A lit sign on a game cabinet is a 3 mm acrylic pane, 562 wide and 0.35 kg. Its weight is carried at its lower edge, and I need the piece that keeps its top edge from falling forward.

Take as datum the line where the pane's front face, extended, meets the roof's outer face. The two faces enclose 68°. The pane's top edge lies 2.8 below this line. The roof's wood starts 3.2 behind it and has three pilot holes for 4.2 mm screws, 25 behind it, at the middle and 220 to each side. The cabinet's side walls are 564 apart.

The piece is seen from the front, so it should hide the pane's edge along its whole width and cover little of the picture. It comes off when the pane is changed. We need 2,000 a year, for indoor use.

One bent strip can do it: a leg on the roof and a lip over the pane. It is 1.2 mm steel, laser cut, bent once on the press brake to the 68° between the two faces, and powder coated black.

The strip is 562 mm long, which leaves 1 mm at each wall. The lip is 17 mm, so it laps the pane by about 14 mm along its whole top edge and hides that edge. The pane's weight is carried at its lower edge, so the lip has only to stop it tipping forward.

The leg is 35 mm long and puts 10 mm of steel behind the screw centres. Its three 4.5 mm holes match the roof's pilots, nearly 22 mm into the wood from its front edge. With the screws out, the strip lifts away and frees the pane.

The model, in CadQuery:

```python
"""Upper retainer, drawn upside down.

The origin is the middle of the datum line; y runs back along the roof's outer face, and z points down through the roof.
"""

from math import cos, radians, sin, tan
import cadquery as cq


def step(point, length, angle):
    return point[0] + length * cos(radians(angle)), point[1] + length * sin(radians(angle))


WIDTH = 600
PLY = 18
HALF = WIDTH / 2 - PLY
FIT_W = 2 * HALF - 2  # what lies loose between the sides
ROOF_TILT = 26
CLEAR = 4.5
HOOD_TILT = 42
MARQUEE_TILT = 86
SHEET = 1.2
LOWER = dict(angle=MARQUEE_TILT + HOOD_TILT, leg=27, lip=15, holes=[(x, 19) for x in (-220, 0, 220)])
UPPER = dict(angle=180 - MARQUEE_TILT - ROOF_TILT, leg=35, lip=17, holes=[(x, 25) for x, _ in LOWER["holes"]])


def retainer(angle, leg, lip, holes):
    tip = step((0, 0), lip, angle)
    heel = (-SHEET / tan(radians(angle / 2)), -SHEET)  # outer corner of the bend
    strip = (
        cq.Workplane("YZ")
        .polyline([tip, (0, 0), (leg, 0), (leg, -SHEET), heel, step(tip, SHEET, angle + 90)])
        .close()
        .extrude(FIT_W / 2, both=True)
        .edges(cq.selectors.NearestToPointSelector((0, 0, 0)))
        .fillet(SHEET)
        .edges(cq.selectors.NearestToPointSelector((0, *heel)))
        .fillet(2 * SHEET)
    )
    drills = cq.Workplane("XY").pushPoints(holes).circle(CLEAR / 2).extrude(-SHEET)
    return strip.cut(drills)


result = retainer(**UPPER)
```
